This part closes the air end of an ionizing bar, stops the air port turning and carries a mounting bracket. Measured outward from the case's end, back from the emitter face and sideways from the mid-plane, it meets a case 23 mm wide that reaches 45.5 mm back, with a rail groove 1.3 mm deep in each side from 37.5 to 40.5 mm back, which the cap continues; the case's screw bosses 25.5 and 43.2 mm back, 5 mm to each side; a 23 mm wide steel electrode that ends 0.5 mm inside the case's end, must touch only insulators and needs support at the emitter face; a 14 mm port, 8.2 mm back, with flats 12 mm apart up to 3.5 mm out; a 1.5 mm steel keeper whose toe lies 5 to 6.5 mm out and which steps up 1.5 mm at 21 mm back, its screw entering one front boss; and a bracket pad of 17.4 mm, 38 mm back, drawn on by two M3 screws 11.6 mm apart with 105 N each. Plastic round live parts must be V-0, rooms are 0 to 40 °C, and 10,000 are needed yearly.

The electrode may touch only insulators, so the cap is plastic: PC-ABS V0, injection moulded, which also forms the port's hole and the keeper's pocket.

- **End plate:** 6.5 mm deep, which puts its face level with the keeper's toe. The toe lies in a 2 mm pocket and the rest of the keeper on the face. Behind, clear of the port, screws and inserts, the plate is cored to a 2 mm wall to avoid thick plastic. Under the pocket, and for 2 mm round it, the coring ends 4 mm below the face instead, which leaves the pocket a 2 mm floor. With the same coring there as elsewhere, the two would meet in a hole up to 5.3 mm by 17.6 mm, which the keeper would cover but for a gap of about 0.3 mm at its edges.
- **Port hole:** its flat sides, about 12.3 mm apart, hold the port's flats over 3.3 mm. That stops it turning in use, but is not meant for a spanner's torque.
- **Hood:** it reaches 15 mm over the electrode, and two ribs inside bear on the emitter face.
- **Bracket threads:** brass inserts go in from inside, so the screws pull their heads against a shoulder. 105 N on 11 mm² is about 10 MPa.
- **Screw notches:** the rear pair lies under the bracket's pad. At 2 mm deep, they sink 1.8 mm heads below the face.

The model, in build123d:

```python
"""Inlet cap.

Its outer end face is at x = 0 and the case's end at x = -6.5; y runs back from the emitter face, z sideways from the mid-plane.
"""

from build123d import *

DRAFT = 1
WALL = 2
PLAY = 0.1
HALF = 11.5
BACK = 45.5
CAP_PLATE = 6.5
ROOM_BACK = BACK - WALL
GROOVE_Y, GROOVE_W, GROOVE_Z, RAIL_Z, RAIL_CHAMFER = 37.5, 3, 10.2, 11.2, 2
SCREW_YS = (25.5, 43.2)
SCREW_Z = 5
SCREW_D = 2.2
PLUG_THREAD = 10
PLUG_FLAT = 4.2
CAP_L, CAP_FRONT, CAP_CORNER, CAP_CREASE, CAP_HALF, CAP_R, CAP_ROUND = 22, -4, 11.6, 3.5, 13.9, 3, 2
HOOD_Y = (12.8, 23.5)
NOTCH_W, NOTCH_DEPTHS = 4.8, (2.5, 2)
MOUNT_Y, MOUNT_Z, INSERT_D, INSERT_L, INSERT_HEAD, INSERT_LIP = 38, 5.8, 4, 5, (5.5, 0.6), 1
VENT_X, VENT_D = -7, 4
PORT_Y = 8.2
PORT_D = 14
PORT_MOUTH = 15.6
PORT_FLATS = 12
FLATS_FROM = 3.5
KEEPER_KINK = 21
KEEPER = [(13, -3), (20.5, -8.5), (29, -8.5), (29, 4), (24.5, 8.5), (20.5, 8.5), (13, 3)]
PIVOT_D = 4
PIVOT_L = 3


def mirrored(half):
    """A whole outline from its upper half."""
    return half + [(u, -v) for u, v in reversed(half) if v]


def across(x, way=1):
    """The plane across the bar at x, with y as its first axis, facing along way."""
    return Plane((x, 0, 0), x_dir=(0, 1, 0), z_dir=(way, 0, 0))


def facing(y, way=1):
    """The plane along the bar at y, with x as its first axis, facing along way."""
    return Plane((0, y, 0), x_dir=(1, 0, 0), z_dir=(0, way, 0))


def row(places, v=0):
    return Locations(*[(u, v) for u in places])


def span(u0, u1, v0, v1, mode=Mode.ADD):
    """A rectangle between two pairs of limits."""
    with Locations(((u0 + u1) / 2, (v0 + v1) / 2)):
        Rectangle(abs(u1 - u0), abs(v1 - v0), mode=mode)


RAIL = [(GROOVE_Y, HALF), (GROOVE_Y + 0.3, GROOVE_Z), (GROOVE_Y + GROOVE_W - 0.3, GROOVE_Z), (GROOVE_Y + GROOVE_W, RAIL_Z),
        (BACK - RAIL_CHAMFER, RAIL_Z), (BACK, RAIL_Z - RAIL_CHAMFER), (BACK + 0.2, 0)]
SCREWS = [(y, z) for y in SCREW_YS for z in (SCREW_Z, -SCREW_Z)]
HOOD = mirrored([(CAP_FRONT, CAP_CORNER), (CAP_CREASE, CAP_HALF), (HOOD_Y[1] + 0.3, CAP_HALF)])
HOOD_INSIDE = [(CAP_FRONT + WALL, CAP_CORNER - 1.4), (CAP_CREASE + 0.3, CAP_HALF - WALL)]
inlet = True

notches = [(y, z, depth) for y, depth in zip(SCREW_YS, NOTCH_DEPTHS) for z in (SCREW_Z, -SCREW_Z)]
if inlet:
    del notches[1]
with BuildPart() as cap:
    with BuildSketch(across(-CAP_PLATE)):
        Polygon(*mirrored([(HOOD_Y[0], HALF), *RAIL]), align=None)
    extrude(amount=CAP_PLATE, taper=DRAFT)
    with BuildSketch(facing(0)):
        for side in (1, -1):
            Polygon(*[(x, side * z) for x, z in ((-2.5, HALF + 0.5), (0, HALF - 2), (0, HALF + 0.5))], align=None)
    extrude(amount=BACK + 1, mode=Mode.SUBTRACT)
    with BuildSketch():
        Polygon((-1.5, BACK + 0.5), (0, BACK - 1), (0, BACK + 0.5), align=None)
    extrude(amount=HALF, both=True, mode=Mode.SUBTRACT)
    with BuildPart() as hood:
        with BuildSketch(across(-CAP_L)) as section:
            Polygon(*HOOD, align=None)
            fillet(section.vertices().group_by(Axis.X)[0], CAP_R)
        extrude(amount=CAP_L, taper=DRAFT)
        fillet(hood.faces().sort_by(Axis.X)[-1].edges().sort_by(Axis.Y)[:-1], CAP_ROUND)
        with BuildSketch():
            Polygon((-CAP_L, HOOD_Y[0]), (-CAP_PLATE, HOOD_Y[1]), (-CAP_PLATE, BACK), (-CAP_L, BACK), align=None)
        extrude(amount=CAP_HALF, both=True, mode=Mode.SUBTRACT)
    # Inside: mouth over the electrode, two ribs that bear on it, and coring round the screw pads
    with BuildSketch(across(-CAP_L)):
        Polygon(*mirrored([*HOOD_INSIDE, (BACK, CAP_HALF - WALL)]), align=None)
    extrude(amount=CAP_L - CAP_PLATE, taper=DRAFT, mode=Mode.SUBTRACT)
    with BuildSketch(across(-CAP_PLATE)):
        Polygon(*mirrored([*[(y + 0.3, z - 0.3) for y, z in HOOD_INSIDE], (21.7, CAP_HALF - WALL - 0.3), (21.7, 1.2), (30.3, 1.2), (30.3, 9.2), (34.2, 9.2),
                           (34.2, 1.4), (ROOM_BACK, 1.4)]), align=None)
        if inlet:
            span(21, SCREW_YS[0] - 2.4, 0, -9.2)
            span(SCREW_YS[0] + 2.4, 32, 0, -9.2)
    extrude(amount=CAP_PLATE - WALL, taper=DRAFT, mode=Mode.SUBTRACT)
    with BuildSketch(across(-1, -1)):
        for side in (1, -1):
            span(CAP_FRONT + 1, 1, side * 3.6, side * 5.2)
    extrude(amount=CAP_L - 3, taper=0.6)
    with BuildSketch():
        Polygon((-CAP_L, CAP_FRONT + WALL), (-CAP_L + 2, CAP_FRONT + WALL + 0.8), (-CAP_L + 5, 0), (-CAP_PLATE, 0), (-WALL, -0.1), (-WALL, 2), (-CAP_L, 2), align=None)
    extrude(amount=5.5, both=True, mode=Mode.SUBTRACT)
    if inlet:
        with BuildSketch(across(-WALL + 0.5, -1)):
            Polygon(*mirrored([(CAP_FRONT + 1.5, 5), (1, 5.4), (PORT_Y - 4, 9.3), (PORT_Y + 4, 9.3), (PORT_Y + 9.4, 4)]), align=None)
        extrude(amount=CAP_PLATE - WALL + 0.5, taper=DRAFT)
        # Floor for the keeper's pocket, which would otherwise break through into the coring
        with BuildSketch(across(-WALL + 0.5, -1)):
            Polygon(*mirrored([(14, 6.6), (20.8, CAP_HALF - WALL - 0.1), (KEEPER_KINK + 0.3 + WALL, CAP_HALF - WALL - 0.1)]), align=None)
        extrude(amount=WALL + 0.5, taper=DRAFT)
        with BuildSketch(across(-FLATS_FROM + 0.3)):
            with row([PORT_Y]):
                Circle(PORT_MOUTH / 2)
        extrude(amount=FLATS_FROM, taper=-DRAFT, mode=Mode.SUBTRACT)
        with BuildSketch(across(-CAP_PLATE)):
            with row([PORT_Y]):
                Circle(PORT_D / 2 + 0.25)
                Rectangle(PORT_MOUTH, PORT_FLATS + 0.4, mode=Mode.INTERSECT)
        extrude(amount=CAP_PLATE, taper=DRAFT, mode=Mode.SUBTRACT)
        with BuildSketch(across(-WALL)):
            Polygon(*KEEPER, align=None)
            offset(amount=0.3, kind=Kind.INTERSECTION)
            span(KEEPER_KINK + 0.3, BACK, -HALF, HALF, Mode.SUBTRACT)
        extrude(amount=WALL + 1, mode=Mode.SUBTRACT)
    else:
        with BuildSketch(facing(CAP_FRONT)):
            with row([VENT_X]):
                Circle(VENT_D / 2)
        extrude(amount=WALL + 0.6, mode=Mode.SUBTRACT)
        # This branch is for the cap at the bar's other end and isn't run here: a vent, a plug's hole with a flat, and a pivot for the bracket
        with BuildSketch(across(-WALL)):
            with row([PORT_Y]):
                Circle(PLUG_THREAD / 2 + PLAY)
            span(PORT_Y + PLUG_FLAT + PLAY, BACK, -HALF, HALF, Mode.SUBTRACT)
        extrude(amount=WALL, taper=-DRAFT, mode=Mode.SUBTRACT)
        with BuildSketch(across(0)):
            with row([MOUNT_Y]):
                Circle(PIVOT_D / 2)
        extrude(amount=PIVOT_L, taper=DRAFT)
    # Screw notches and holes; seats for the bracket's inserts
    for y, z, depth in notches:
        out = Vector(1, 0) if y > MOUNT_Y else Vector(0, z / SCREW_Z)
        with BuildSketch(across(-depth)):
            SlotCenterPoint(Vector(y, z) + out * 5, (y, z), NOTCH_W)
        extrude(amount=depth, taper=-DRAFT, mode=Mode.SUBTRACT)
    with BuildSketch(across(-CAP_PLATE)):
        with Locations(*SCREWS):
            Circle(SCREW_D / 2 + 0.2)
        with Locations((MOUNT_Y, MOUNT_Z), (MOUNT_Y, -MOUNT_Z)):
            Circle(1.7)
    extrude(amount=CAP_PLATE, taper=0.55, mode=Mode.SUBTRACT)
    for r, depth in ((INSERT_D / 2 + 0.02, CAP_PLATE - INSERT_LIP), (INSERT_HEAD[0] / 2 + PLAY, CAP_PLATE - INSERT_LIP - INSERT_L + INSERT_HEAD[1])):
        with BuildSketch(across(-CAP_PLATE)):
            with Locations((MOUNT_Y, MOUNT_Z), (MOUNT_Y, -MOUNT_Z)):
                Circle(r)
        extrude(amount=depth, taper=0.55, mode=Mode.SUBTRACT)

result = cap.part
```
